This post stands on the fixed base of a palletizing robot and ends the turret's rotation. It sits in a notch in the base's grey iron rim, 182 mm long, 43 deep and about 51 across, open above, inward and outward, with 32 mm of iron under its floor. A steel lever on the turret swings against it from either side, at about 350 mm from the turning axis. In a runaway the lever pushes sideways with 130 kN, about 95 mm above the notch's floor. Parts of the turret pass 105 mm above that floor, and its flange turns at a radius of 320 mm. 300 a year.

A crash puts 130 kN near the top of a short cantilever, from either side, so the post is symmetrical: a wide foot and a tapering neck, flame-cut in one piece from 35 mm wear plate. It is 101 high and passes under the turret with 4 to spare.

At the foot's top the neck is 56 wide. The bending there is 130 kN × 67 mm, which gives about 480 MPa; the plate yields near 1,200. Radii of 10 ease the corners.

The foot is 181.5 long and 28 high. Its end bears on the notch's end with 130 kN over 24 × 35 between its rounded edges, about 155 MPa of compression, which grey iron takes well. So the notch carries the shear, and four M12 screws only hold the foot down. For that the foot must reach the notch's end before the screws, which have 0.75 in their 13.5 holes, touch. A foot of 180 would have 1 mm of play at each end, and the screws would take the blow first. So the ends are milled after flame-cutting, to 181.5 ± 0.1 over both, which leaves 0.25 at each end. The screws stand at 48 and 73 to either side, and the outermost sees about 36 kN, under half the proof load of a 12.9 screw. The underside is ground flat to sit without rocking.

The part in OpenSCAD (millimetres):

```openscad
// Stop post, in side view: x runs along the notch, y up from the base's mounting face, with the notch's floor at 232, and z through the plate.

$fn = 96;
eps = 0.01;

// the stop post stands in a notch of the rim, whose ends take the blow: the foot's ends are milled, and have 0.25 of play, less than the screws
POST_SEAT = 232;
POST_FOOT = 260;
POST_TOP = 333;
POST_HALF = 90.75;
POST_T = 35;
POST_SIDE = [[POST_HALF, POST_SEAT, 2], [POST_HALF, POST_FOOT, 2], [28, POST_FOOT, 10], [20, POST_TOP, 5]];  // x, y, rounding
STOP_POST = [each POST_SIDE, for (k = [len(POST_SIDE) - 1 : -1 : 0]) [-POST_SIDE[k][0], POST_SIDE[k][1], POST_SIDE[k][2]]];
POST_SCREWS = [-73, -48, 48, 73];
SCREW_HOLE_D = 13.5;

function polar(radius, angle, about = [0, 0]) = about + radius * [cos(angle), sin(angle)];

function heading(a, b) = atan2(b[1] - a[1], b[0] - a[0]);

// The points of an anticlockwise outline of rounded corners; the radius is negative where it is hollow.
function outline(nodes, steps = $fn / 4) = [
    for (k = [0 : len(nodes) - 1])
        let (
            n = len(nodes),
            node = nodes[k],
            start = heading(nodes[(k + n - 1) % n], node),
            turn = (heading(node, nodes[(k + 1) % n]) - start + 540) % 360 - 180,
            radius = sign(turn) * node[2],
            centre = polar(radius, start + 90, polar(-radius * tan(turn / 2), start, [node[0], node[1]]))
        )
        for (i = [0 : steps]) polar(radius, start - 90 + turn * i / steps, centre)
];

module screw_holes() {
    for (x = POST_SCREWS)
        translate([x, POST_FOOT + eps, POST_T / 2])
            rotate([90, 0, 0])
                cylinder(h = POST_FOOT - POST_SEAT + 2 * eps, d = SCREW_HOLE_D);
}

difference() {
    linear_extrude(height = POST_T)
        polygon(outline(STOP_POST));
    screw_holes();
}
```
